This panel closes the front of a 199 mm wide control box and carries its fan, keys and lamps. Sizes are in mm from the lower left corner of its front face.
- Fan: 60 square, 25 thick, 57 bore, 31 hub, four M4 screws 50 apart both ways, centred (38, 39). It draws room air in; no opening may admit a 12 mm finger.
- Display board: four M3 fixings, 70 × 36, centred (135, 76), its face 8 behind the front.
- Three keys, 6.8 across and flush with the front: x 115, 135, 155 at height 66. Five 5 mm lamps, 12 apart, centred (135, 91).
- Tray side walls: inner faces at x 3.1 and 195.9. M3 screws come through them 14 behind the front, at heights 26 and 42.
- The lid's edges leave x 2.4 to 196.6 and height 107.6 free; below height 8.3 the full width is free.
- Key force 2.6 N. Indoors, 0 to 40 °C. 1,000 a year.

The side screws need something to bite on behind the face, so the panel gets 22 mm flanges at both sides, and one along the top as a stiffener. It is 1.5 mm 5052 aluminium, laser cut, bent and powder coated. This alloy folds to a 1.5 mm inner radius without cracking.

A thread cut in 1.5 mm would give M3 only three turns. The flanges and the display fixings therefore have 4.2 mm holes for press-in nuts and standoffs.

The fan grille is ten slots 4 mm wide, their lengths following the round bore. A 3 mm cross bar halves them so the thin webs stay stiff. The open area is about 1,730 mm², but some 490 of that faces the hub and a little falls outside the bore. About 1,200 mm² is left for the 1,800 mm² ring between hub and bore, so the grille costs the fan some of its free flow.

Keys pass through 10 mm holes and lamps through 5.8 mm holes, which leaves play for the board's position. The lowest 8 mm runs the full 199 mm width and closes the corners.

The model, in CadQuery:

```python
"""Front panel."""

import cadquery as cq

WIDTH = 199
COVER_T = 0.8
CHASSIS_T = 2
PANEL_T, PANEL_TOP, PANEL_FOOT = 1.5, 107.2, 8
CASE_PLAY = 0.3
WALL = COVER_T + CASE_PLAY
INSET = WALL + CHASSIS_T + CASE_PLAY
SIDE_FLANGES, TOP_FLANGE, FLANGE_L, RELIEF = [(19, 71), (10, 58)], (62, 178), 22, 2
FLANGE_SCREW_Y, FLANGE_SCREW_Z = 14, (26, 42)
M4_CLEAR = 4.3
CLINCH_HOLE = 4.2
FAN = (38, 39)
FAN_SIZE = 60
FAN_PITCH = 50
GRILLE_PITCH = 5.5
DISPLAY = (135, 76)
DISPLAY_PITCH = (70, 36)


def grid(dx, dy, nx=2, ny=2, at=(0, 0)):
    return [(at[0] + dx * (i - (nx - 1) / 2), at[1] + dy * (j - (ny - 1) / 2)) for i in range(nx) for j in range(ny)]


def row(pitch, count=2, at=(0, 0)):
    return grid(pitch, 0, count, 1, at)


BUTTONS = row(20, 3, (0, -10))
LAMPS = row(12, 5, (0, 15))


def end_panel():
    """The panel's blank with its three flanges."""
    t, root = PANEL_T, 2.5 * PANEL_T
    (left0, left1), (right0, right1) = SIDE_FLANGES
    panel = (
        cq.Workplane("XY")
        .rect(WIDTH, PANEL_FOOT, centered=False)
        .extrude(-t)
        .moveTo(INSET, 0)
        .rect(WIDTH - 2 * INSET, PANEL_TOP, centered=False)
        .extrude(-t)
    )
    for edge, length in (
        (cq.Plane((INSET, left1, 0), (1, 0, 0), (0, -1, 0)), left1 - left0),
        (cq.Plane((WIDTH - INSET, right0, 0), (-1, 0, 0), (0, 1, 0)), right1 - right0),
        (cq.Plane((TOP_FLANGE[1], PANEL_TOP, 0), (0, -1, 0), (-1, 0, 0)), TOP_FLANGE[1] - TOP_FLANGE[0]),
    ):
        relief = cq.Workplane(edge).workplane(offset=length / 2).box(2 * root, 2 * t, length + 2 * RELIEF)
        # bent square to the inner radius t
        flange = (
            cq.Workplane(edge)
            .moveTo(root, 0)
            .lineTo(2 * t, 0)
            .tangentArcPoint((0, -2 * t), relative=False)
            .lineTo(0, -FLANGE_L)
            .lineTo(t, -FLANGE_L)
            .lineTo(t, -2 * t)
            .tangentArcPoint((2 * t, -t), relative=False)
            .lineTo(root, -t)
            .close()
            .extrude(length)
        )
        panel = panel.cut(relief).union(flange)
    return panel


panel = end_panel()

grille = cq.Workplane("XY")
for at, length in zip(row(GRILLE_PITCH, 10, FAN), (30, 42, 51, 55, 57, 57, 55, 51, 42, 30)):
    grille = grille.moveTo(*at).slot2D(length, 4, 90)
grille = grille.extrude(-PANEL_T)
cross_bar = cq.Workplane("XY").center(*FAN).box(FAN_SIZE, 3, 4 * PANEL_T)
panel = panel.cut(grille.cut(cross_bar))

for at, places, d in (
    (FAN, grid(FAN_PITCH, FAN_PITCH), M4_CLEAR),
    (DISPLAY, grid(*DISPLAY_PITCH), CLINCH_HOLE),
    (DISPLAY, BUTTONS, 10),
    (DISPLAY, LAMPS, 5.8),
):
    panel = panel.cut(cq.Workplane("XY").center(*at).pushPoints(places).circle(d / 2).extrude(-PANEL_T))

# screw holes through both side flanges
panel = panel.cut(
    cq.Workplane("YZ")
    .pushPoints([(z, -FLANGE_SCREW_Y) for z in FLANGE_SCREW_Z])
    .circle(CLINCH_HOLE / 2)
    .extrude(WIDTH)
)

result = panel
```
